A removable floor divides a robot's cabinet into two compartments and carries 10 kg. From its front edge on the centreline: two rails run front to rear with 14.5 mm ledges, their upright webs 314 mm apart, and a cross-bar stands 1 mm ahead with its top 40 mm above the ledges, which the goods surface must match. The rear wall is 314 mm back, with corners of about 29 mm radius. Screw heads, 7.6 mm across, stand in from the webs 28 and 228 mm back, 20 mm above the ledges. An upright divider, 3 mm thick and 304 mm long, may stand on the centreline. A spilt 200 ml drink must stay on top. Staff lift the piece out for cleaning; 2,000 are made a year.

It has to be light, wipeable and 40 mm deep without being solid, so I mould an inverted tray in ABS with 2.5 mm walls. It measures 311 x 312 mm at the foot and simply rests on the ledges.

Five ribs, 16 mm deep, cross from side to side under the top. With 98 N spread along the centreline each rib takes 98 × 308 / 4 / 5 = 1.5 N m, which gives about 10 MPa in rib and top together. That is a fraction of what ABS bears.

A rim 6 mm high and 2 mm thick runs right round the top and holds roughly 555 ml. Two low ribs on the centreline leave a 3.5 mm groove for the divider. They are 4 mm high. A rim no higher than that leaves each side alone only about 180 ml, and a 200 ml spill there runs over by some 20 ml. At 6 mm, 200 ml on one side lies at most about 4.4 mm deep and stays on a level shelf; what stands above the ribs seeps past the loose divider to the other side. That leaves 2 mm at most, and braking at only 0.13 m/s² uses it up: over the 306 mm from front to rear, the water rises 0.13 / 9.81 × 306 / 2 = 2 mm at the front. So at an ordinary stop some slops over the front rim. A 200 ml spill there still has to be tested, above all while the robot brakes, to see how much. The rim closes both ends of the groove, so it can't drain a spill.

The side walls have four notches, 14 mm wide and 26 mm high, open at the bottom. They drop over the rails' screw heads, so the shelf lifts straight up.

The part in CadQuery (millimetres):

```python
"""Shelf. z = 0 is the goods surface, 40 above the ledges; the front edge lies at y = -128, and +y points to the rear."""

import math
import cadquery as cq

THIN_WALL = 2.5
RIB = 1.6
DRAFT = 1
BAY = 310
BAY_FRONT = -128
BAY_ROUND = 25
SHELF_H = 40
CABIN_POST = (171, 100)
DIVIDER_T = 3
GROOVE_H = 4
SHELF_RIM_H = 6  # higher than the groove's ribs, so that a drink spilt on one side stays on a level shelf
KERB_T = 2
SHELF_NOTCH = (14, 26)
MID_Y = BAY_FRONT + BAY / 2 + 1


def outline(inset=0):
    return (
        cq.Sketch()
        .rect(BAY + 1 - 2 * inset, BAY + 2 - 2 * inset)
        .vertices(">Y")
        .fillet(BAY_ROUND + 2 - inset)
        .reset()
        .vertices("<Y")
        .fillet(6 - inset)
        .reset()
    )


# the body, with a rim that keeps a spilt drink in, and shuts both ends of the groove
shelf = (
    cq.Workplane("XY", origin=(0, MID_Y, -SHELF_H))
    .placeSketch(outline())
    .extrude(SHELF_H + SHELF_RIM_H, taper=DRAFT)
)

# the tray widens upwards from the goods surface
tray_inset = KERB_T + (SHELF_H + SHELF_RIM_H) * math.tan(math.radians(DRAFT))
tray = (
    cq.Workplane("XY", origin=(0, MID_Y, 0))
    .placeSketch(outline(tray_inset))
    .extrude(SHELF_RIM_H, taper=-DRAFT)
)

cavity = (
    cq.Workplane("XY", origin=(0, MID_Y, -SHELF_H))
    .placeSketch(outline(THIN_WALL))
    .extrude(SHELF_H - THIN_WALL, taper=DRAFT)
    .faces(">Z")
    .edges()
    .fillet(1)
)

# the groove for the divider
groove = (
    cq.Workplane("XY", origin=(0, MID_Y, 0))
    .rarray(DIVIDER_T + 0.5 + RIB, 1, 2, 1)
    .rect(RIB, BAY - 2)
    .extrude(GROOVE_H, taper=0.6)
)

# ribs under the floor; this plane's x runs to the rear and its normal points down
ribs = (
    cq.Workplane("YX", origin=(0, BAY_FRONT + BAY / 2, -THIN_WALL))
    .rarray(50, 1, 5, 1)
    .rect(RIB + 0.2, BAY - 3)
    .extrude(16, taper=0.6)
)

# notches that drop over the heads of the rails' screws
notch_z = -SHELF_H + SHELF_NOTCH[1] / 2
notches = (
    cq.Workplane("YZ")
    .placeSketch(
        cq.Sketch()
        .push([(-CABIN_POST[1], notch_z), (CABIN_POST[1], notch_z)])
        .trapezoid(*SHELF_NOTCH, 85)
        .reset()
    )
    .extrude(BAY, both=True)
)

result = shelf.cut(tray).cut(cavity).union(groove).union(ribs).cut(notches)
```
